Design the catch that locks one end of a test tube rack to the tray of a shaking water bath, and lets go when a finger presses it with at most 15 N. Its datum is the outer face of the rack's end wall, on the middle line at floor level. The tray's edge lies 21 mm out and 28 mm up, with free space beyond it above and below. The wall is steel, 75 mm wide, with an opening 20 mm wide from 8 to 17 mm up; it is whole from 83 mm up to a lip at 103.8 mm that juts out 8 mm, and can serve as a stop. Assembly pins of 3.2 mm must pass straight through to the wall on the middle line, 23.5 and 45.5 mm up. It has to hold its half of a 20 N upward tug, and work 10,000 times in water up to 99 °C. Yearly need: 1,200.

A single leaf of hard 301 strip, 0.61 mm thick, is hinge, spring and hook at once, with no pin to trap water. It is laser cut and bent three times, at an inside radius of 2.5 mm, about four thicknesses, so that the hard strip does not crack.

The root, 70 × 12 mm, gives flat metal for welding on both sides of the wall's opening. The strip turns back 0.8 mm above the floor and climbs, 40° from upright, to a knee 22.9 mm out, which catches the edge by 1.9 mm. Above it a face leaning back 10° presses the rack down.

At 57 mm the leaf turns outward again, so its tip has 23 mm of stroke to the wall. That takes about 10 N and draws the knee in nearly 3 mm, enough to clear. A 12 mm slot softens the legs and lets the assembly pins through. A 2 mm web across it makes both legs fold as one. The pad's corners are rounded to 5 mm for fingers.

The part in build123d (millimetres):

```python
"""Latch. Folded leaf spring; the origin lies in the wall's outer face at bench level, +x outward."""

from math import cos, radians, sin, tan
from build123d import *

STRIP, STRIP_R = 0.61, 2.5
ROOT_W, ROOT_H, ROOT_TOP = 70, 12, 16.5
ROOT_R = 2  # corners of the ears, and where the legs leave the root
LEAF_W, PAD_R = 49, 5
SLOT_W, SLOT_Z = 12, 44  # height of the centre of its round end
TIE_W, TIE_ALONG = 2, 11  # a web up the ramp from the heel's corner stays in, so that both legs fold as one
HEEL_Z = 0.8  # clear of the bench: the welding jig centres the root and carries both its ears on ledges
RAMP_ANGLE, FACE_ANGLE, PAD_ANGLE = 40, -10, 11  # outward from upright
KNEE_Z, WAIST_Z, PAD_Z = 23, 57, 89.5
PIVOT_X, PIVOT_Z = STRIP + STRIP_R, HEEL_Z + STRIP + STRIP_R  # axis of the return bend


def latch_path():
    """Corners of the latch's middle plane, as (x, z): root, heel, knee, waist, tip."""
    heel_z = PIVOT_Z - (STRIP_R + STRIP / 2) / tan(radians(RAMP_ANGLE / 2))
    path = [(STRIP / 2, ROOT_TOP), (STRIP / 2, heel_z)]
    for angle, z in ((RAMP_ANGLE, KNEE_Z), (FACE_ANGLE, WAIST_Z), (PAD_ANGLE, PAD_Z)):
        last_x, last_z = path[-1]
        path.append((last_x + (z - last_z) * tan(radians(angle)), z))
    return path


(heel_x, heel_z), (knee_x, _) = latch_path()[1:3]
lean, out, up = tan(radians(FACE_ANGLE)), sin(radians(RAMP_ANGLE)), cos(radians(RAMP_ANGLE))
ramp = Plane(origin=(heel_x + TIE_ALONG * out, 0, heel_z + TIE_ALONG * up), x_dir=(0, 1, 0), z_dir=(up, 0, -out))
face = Plane(origin=(knee_x + (SLOT_Z - KNEE_Z) * lean, 0, SLOT_Z), x_dir=(0, 1, 0), z_dir=(1, 0, -lean))
with BuildSketch(Plane.XZ) as section:
    with BuildLine():
        FilletPolyline(*latch_path(), radius=STRIP_R + STRIP / 2)
    trace(line_width=STRIP)
# Root strip with an ear at each end, and two legs down to the bottom of the return bend.
with BuildPart() as root:
    extrude(section.sketch, amount=ROOT_W, both=True)
    with BuildSketch(Plane.YZ) as outline:
        with Locations((0, ROOT_TOP - ROOT_H / 2)):
            Rectangle(ROOT_W, ROOT_H)
        with GridLocations((LEAF_W + SLOT_W) / 2, 0, 2, 1):
            Rectangle((LEAF_W - SLOT_W) / 2, ROOT_TOP)
        fillet(outline.vertices().filter_by_position(Axis.Y, 0, ROOT_TOP + 1), ROOT_R)
    extrude(amount=PIVOT_X, mode=Mode.INTERSECT)
# Leaf from there to the pad, with the slot that parts the legs and the web across it.
with BuildPart() as latch:
    extrude(section.sketch, amount=LEAF_W / 2, both=True)
    split(bisect_by=Plane.YZ.offset(PIVOT_X))
    fillet(latch.edges().filter_by(lambda edge: edge.length < 2 * STRIP).group_by(Axis.Z)[-1], PAD_R)
    with BuildSketch(face):
        SlotCenterPoint((0, -SLOT_Z), (0, 0), SLOT_W)
    extrude(amount=LEAF_W, both=True, mode=Mode.SUBTRACT)
    with BuildSketch(ramp):
        Rectangle(LEAF_W, TIE_W + 2 * ROOT_R)
        with GridLocations(0, TIE_W + 2 * ROOT_R, 1, 2):
            SlotOverall(SLOT_W, 2 * ROOT_R, mode=Mode.SUBTRACT)
    extrude(amount=STRIP / 2, both=True)
    add(root.part)

result = latch.part
```
